Needed: six spiny insect legs for a toy beetle, for show only. They carry no weight and must stay off the floor. The same part backs the soft feet on which the toy really stands.

Datum: x forward from the waist, z up from the body's widest line. A tray in the belly has its ceiling at z −4.9. It has a field of 20.9 × 14.1 mm centred at x −12.8, a 3.5 mm neck and a 3.5 × 14.1 mm bar at x 7.5. The foot pad fills it below z −6.1. Grooves 2.7 mm wide lead out through sockets at (7.5, ±12), (−4.7, ±12) and (−24.4, ±13). They point 21° forward, 7° forward and 20° back from square. The socket mouths are at least 3.8 × 3.1 mm. The front two bend 3 mm inside their sockets and run on, 2.6 mm wide, to the bar at (7.5, ±5.3). The ceiling has a 2.2 mm hole at (−4, 0). Two bosses, 3.9 mm across, hang from it at (−17.2, 0) and (−8.4, 0).

The floor is at z −15.1 below the waist and rises 0.08 mm per mm forward. The pack allows y ±27 and x back to −62. Legs get knocked, and pulled with up to 67 N. Yearly: 200,000.

Knocks call for legs that give, and the backing job calls for a flat sheet, so one moulding in Shore D 55 TPU does both. A ladder 1.2 mm thick fills the space above the feet. Arms 2.4 mm wide run out through the 2.7 mm grooves and deepen to 2.6 mm in the sockets. There is nothing to fix leg by leg. A 2 mm stud enters the ceiling's hole, locates the frame and takes the sprue, where it is hidden.

The mould has two halves and no undercut, because its parting follows the feet as they rise and fall. The legs reach y ±24.3 and stay more than 6 mm above the floor.

The pull sets the thickness of the feet. Slim ones would look better, but a foot of 0.88 mm² tears near 35 N at about 40 MPa, and a foot that tears off is a small part on which a child can choke. Holding 67 N takes about 1.5 mm of thickness, with next to nothing to spare. So all six feet are at least 1.7 mm thick from shin to claws, which holds about 90 N. Each claw is at least 1.6 mm thick up to its round tip, and holds about 80 N by itself.

The pull isn't met at the spines. Their points are as thin as 0.56 mm, and one that is gripped by itself tears off near 10 N. Blunted to 1.5 mm, all twelve would just hold 67 N, but they would be knobs where the brief asks for spines. The lead engineer must choose between the two before the mould is made.

The part in CadQuery (millimetres):

```python
"""Leg frame. z = 0 is the plane of the legs, 6.1 mm below the body's widest line; x and y are the brief's."""

import math
import cadquery as cq

PITCH = 4.5  # it stands nose down on its pegs
GRIP = 0.1  # by which the links to the front bar are narrower than the arms
LEAD_IN = 0.3
KEEL = -8.2  # the flat underside
LEG_LEVEL = -6.1
ROOT_WIDTH, ROOT_HEIGHT, ROOT_ROUND = 2.4, 2.6, 0.6
ROOT_REACH, ROOT_LAP = 3, 0.6  # reach: into the socket; lap: into the thigh
FRAME_TOP, FRAME_THICK = -4.9, 1.2
STUD_X, STUD_D, STUD_HEIGHT = -4, 2, 1.2  # carries the sprue and locates the frame in the belly's floor
THIGH_GAP = 0.15
SPINE_BLEND = 0.8
# feet at least 1.7 mm thick and claws 1.6 mm, to hold a pull of 67 N
LEGS = {
    "Front": {
        "socket": (7.5, 12, -21),
        "thigh": [(THIGH_GAP, 1.9, 1.5), (2.2, 1.55, 1.4), (4.4, 1.4, 1.35), (6.6, 1.25, 1.2)],
        "shin": [(9.7, 17.6, 0, 1.5, 1.45), (11.5, 19.1, 0.1, 1.3, 1.45), (14, 19.8, 0.25, 1.15, 1.4), (17, 19.9, 0.4, 1.1, 1.3), (20, 19.5, 0.55, 1.25, 1.3), (22.7, 19, 0.7, 1.35, 1.35)],
        "spines": [[(17.5, 19.7, 0.45, 1.7, 0.85), (18.1, 20.8, 0.45, 0.95, 0.7), (18.7, 21.7, 0.5, 0.55, 0.5), (19.1, 22.7, 0.5, 0.3, 0.3)],
                   [(21.4, 19.3, 0.65, 1.15, 0.9), (21.7, 20.4, 0.65, 0.75, 0.75), (22, 21.5, 0.65, 0.55, 0.55), (22.1, 22.6, 0.65, 0.3, 0.3)]],
        "foot": [(22, 19, 0.65, 0.92, 0.92), (23.6, 19.1, 0.75, 0.88, 0.88), (25.6, 19.3, 0.85, 1, 0.95), (27.8, 19.4, 0.95, 0.88, 0.88), (29.8, 19.3, 1.05, 1, 0.95), (31.6, 19.1, 1.15, 1.3, 1)],
        "claws": [((30.8, 19.4, 1.1), (32.6, 20.2, 1.2), 0.85, 0.8), ((30.8, 19.1, 1.1), (32.6, 17.8, 1.2), 0.85, 0.8)],
    },
    "Middle": {
        "socket": (-4.7, 12, -7),
        "thigh": [(THIGH_GAP, 1.8, 1.5), (1.6, 1.4, 1.35), (3.2, 1.15, 1.15), (4.8, 0.95, 1)],
        "shin": [(-4, 16.3, 0, 1.15, 1.15), (-4.6, 18.2, 0, 1.05, 1.15), (-6.2, 19.9, 0, 1.15, 1.15), (-8.8, 21, 0, 1.3, 1.2), (-12, 21.4, 0, 1.45, 1.3)],
        "spines": [[(-6.6, 20.1, 0, 1.2, 0.8), (-7.1, 21.5, 0, 0.95, 0.7), (-7.5, 22.6, 0, 0.55, 0.5), (-7.9, 23.6, 0, 0.28, 0.28)],
                   [(-10.4, 21.5, 0, 1.45, 0.9), (-10.9, 22.5, 0, 1, 0.75), (-11.4, 23.4, 0, 0.6, 0.5), (-11.8, 24.2, 0, 0.28, 0.28)]],
        "foot": [(-11.4, 21.4, 0, 0.95, 0.95), (-14.3, 21.6, 0, 0.9, 0.9), (-17, 21.7, 0, 0.9, 0.9), (-19.6, 21.8, 0, 1.2, 1)],
        "claws": [((-19, 21.95, 0), (-20.4, 22.9, 0), 0.85, 0.8), ((-19, 21.65, 0), (-20.4, 20.6, 0), 0.85, 0.8)],
    },
    "Hind": {
        "socket": (-24.4, 13, 20),
        "thigh": [(THIGH_GAP, 2.1, 1.45), (1.2, 1.8, 1.3), (2.3, 1.45, 1.1), (3.4, 1.15, 0.95)],
        "shin": [(-25.3, 15.7, 0, 1.3, 1.1), (-27.4, 16.8, 0, 1.1, 1.05), (-31, 17.4, 0, 1.05, 1), (-35, 17.8, 0, 1.05, 1), (-39, 18.1, 0, 1, 1)],
        "spines": [[(-31.5, 17.7, 0, 0.65, 0.6), (-33, 18.5, 0, 0.7, 0.65), (-34.3, 19.2, 0, 0.5, 0.5), (-35.5, 20, 0, 0.28, 0.28)],
                   [(-37, 18, 0, 0.9, 0.7), (-38.4, 19.2, -0.05, 0.7, 0.6), (-39.6, 20.5, -0.2, 0.55, 0.5), (-40.8, 21.7, -0.4, 0.28, 0.28)]],
        "foot": [(-38.4, 18.1, 0, 0.87, 0.87), (-42, 18.2, -0.6, 0.9, 0.9), (-45.5, 17.8, -1.6, 0.9, 0.9), (-49, 17.2, -2.8, 0.9, 0.9), (-51.8, 16.6, -3.7, 1.2, 1)],
        "claws": [((-51.1, 16.9, -3.5), (-52.8, 17.5, -4.1), 0.85, 0.8), ((-51.1, 16.6, -3.5), (-52.8, 15.2, -4.1), 0.85, 0.8)],
    },
}
PEG_X, PEG_PITCH, PEG_PLACES = -22, 5.8, (0, 1, 2, 3, 5)  # none at the waist
PEG_Y = 5.3
PEG_LEAN = 22
PAD_THICK, PAD_RAIL, PAD_CORNER = 0.9, 2.9, 0.6
TRAY_GAP = 0.3  # round the pad
SLANT = math.tan(math.radians(PEG_LEAN - PITCH))  # along x, for each mm of height up the pegs
PAD_TOP = FRAME_TOP - FRAME_THICK
PAD_MIDDLE = PAD_TOP - PAD_THICK / 2
TOP = FRAME_TOP - LEG_LEVEL
UP = cq.Vector(0, 0, 1)


def ovals(rows):
    """Oval sections square to a limb's centre line, one at each row."""
    steps = [0.0]
    for a, b in zip(rows, rows[1:]):
        steps.append(steps[-1] + math.dist(a[:3], b[:3]))
    line = cq.Edge.makeSpline([cq.Vector(*row[:3]) for row in rows], parameters=steps)
    sections = []
    for (*at, along, over), step in zip(rows, steps):
        way = line.tangentAt(step, mode="parameter")
        plane = cq.Plane(cq.Vector(*at), way.cross(UP).cross(way), way)
        turns = [math.radians(30 * k) for k in range(12)]
        points = [plane.toWorldCoords((-over * math.cos(t), -along * math.sin(t))) for t in turns]
        oval = cq.Edge.makeSpline(points, periodic=True, parameters=[float(k) for k in range(13)])
        sections.append(cq.Wire.assembleEdges([oval]))
    return sections


def spike(base, tip, base_r, tip_r):
    """A cone with a ball tip: a claw."""
    way = cq.Vector(*tip) - cq.Vector(*base)
    length = way.Length
    lean = math.asin((base_r - tip_r) / length)
    middle = (lean + math.pi / 2) / 2
    side = UP.cross(way)
    return (
        cq.Workplane(cq.Plane(cq.Vector(*base), way.cross(side), side))
        .moveTo(0, 0)
        .lineTo(base_r, 0)
        .lineTo(tip_r * math.cos(lean), length + tip_r * math.sin(lean))
        .threePointArc((tip_r * math.cos(middle), length + tip_r * math.sin(middle)), (0, length + tip_r))
        .close()
        .revolve(360, (0, 0, 0), (0, 1, 0))
    )


def socket_place(kind, z=0):
    """The plane of a left socket's mouth, with y out along the thigh."""
    x, y, turn = LEGS[kind]["socket"]
    turn = math.radians(turn)
    return cq.Plane(cq.Vector(x, y, z), cq.Vector(math.cos(turn), math.sin(turn), 0), UP)


def peg_x(place, z=PAD_MIDDLE):
    return PEG_X + place * PEG_PITCH + (z - KEEL) * SLANT


def rails(grow=0):
    """The frame's rails: a field over eight pegs, a neck, a bar over the front two."""
    first, last, front = (peg_x(PEG_PLACES[k]) for k in (0, -2, -1))
    width = PAD_RAIL + 2 * grow
    field = (
        cq.Workplane(origin=((first + last) / 2, 0, TOP))
        .rect(last - first + width, 2 * PEG_Y + width)
        .extrude(-FRAME_THICK)
        .edges("|Z")
        .fillet(width / 2)
    )
    neck = cq.Workplane(origin=((last + front) / 2, 0, TOP)).rect(front - last, width).extrude(-FRAME_THICK)
    bar = cq.Workplane(origin=(front, 0, TOP)).slot2D(2 * PEG_Y + width, width, 90).extrude(-FRAME_THICK)
    return (
        field.union(neck)
        .union(bar)
        .edges("|Z")
        .filter(lambda e: abs(abs(e.Center().y) - width / 2) < 0.01)
        .fillet(PAD_CORNER)
    )


def rails_window():
    """The opening between the rails."""
    first, last = peg_x(PEG_PLACES[0]), peg_x(PEG_PLACES[-2])
    return (
        cq.Workplane(origin=((first + last) / 2, 0, TOP))
        .rect(last - first - PAD_RAIL, 2 * PEG_Y - PAD_RAIL)
        .extrude(-FRAME_THICK)
        .edges("|Z")
        .fillet(PAD_CORNER)
    )


def arm(kind):
    """A left arm, in from the socket's mouth to the rails; the front one has a link to the front bar."""
    _, y, turn = LEGS[kind]["socket"]
    place = socket_place(kind, TOP)
    reach = (y - PEG_Y) / math.cos(math.radians(turn)) if kind != "Front" else ROOT_REACH
    body = (
        cq.Workplane(place)
        .center(0, (ROOT_LAP - reach) / 2)
        .rect(ROOT_WIDTH, reach + ROOT_LAP)
        .extrude(-FRAME_THICK)
    )
    if kind == "Front":
        end = place.toWorldCoords((0, -reach))
        peg = cq.Vector(peg_x(PEG_PLACES[-1]), PEG_Y, TOP)
        width = ROOT_WIDTH - GRIP
        link = (
            cq.Workplane(cq.Plane((end + peg) * 0.5, peg - end, UP))
            .slot2D((peg - end).Length + width, width)
            .extrude(-FRAME_THICK)
        )
        body = body.union(link)
    # the arms are deeper and rounded where they lie in the sockets
    root = (
        cq.Workplane(origin=(0, -ROOT_REACH, -ROOT_HEIGHT))
        .box(ROOT_WIDTH, ROOT_REACH + ROOT_LAP, ROOT_HEIGHT, centered=(True, False, False))
        .edges("|Y and <Z")
        .fillet(ROOT_ROUND)
    )
    return body.union(cq.Workplane(obj=root.val().moved(place.location)))


def leg(kind):
    sizes, place = LEGS[kind], socket_place(kind)
    shin = cq.Solid.makeLoft(ovals(sizes["shin"]))
    spines = [cq.Solid.makeLoft(ovals(rows)) for rows in sizes["spines"]]

    def at_spine_foot(edge):
        """Whether an edge runs where a spine leaves the shin."""
        middle = cq.Vertex.makeVertex(*edge.positionAt(0.5).toTuple())
        return shin.distance(middle) < 0.01 and min(spine.distance(middle) for spine in spines) < 0.01

    limb = cq.Workplane(obj=shin.fuse(*spines).clean()).edges().filter(at_spine_foot).fillet(SPINE_BLEND)
    limb = limb.union(cq.Workplane(obj=cq.Solid.makeLoft(ovals(sizes["foot"]))))
    for row in sizes["claws"]:
        limb = limb.union(spike(*row))
    thigh = [(*place.toWorldCoords((0, out)).toTuple(), a, b) for out, a, b in sizes["thigh"]]
    return limb.union(cq.Workplane(obj=cq.Solid.makeLoft(ovals(thigh))))


def make_leg_frame():
    # a flat ladder that backs every peg, with an arm to each socket
    frame = rails(TRAY_GAP / 2)
    for kind in LEGS:
        left = arm(kind)
        frame = frame.union(left).union(left.mirror("XZ"))
    frame = frame.cut(rails_window())
    stud = (
        cq.Workplane(origin=(STUD_X, 0, TOP))
        .circle(STUD_D / 2)
        .extrude(STUD_HEIGHT)
        .faces(">Z")
        .edges()
        .chamfer(LEAD_IN)
    )
    frame = frame.union(stud)
    # three legs on the left, and their mirror images
    for kind in LEGS:
        left = leg(kind)
        frame = frame.union(left).union(left.mirror("XZ"))
    return frame


result = make_leg_frame()
```
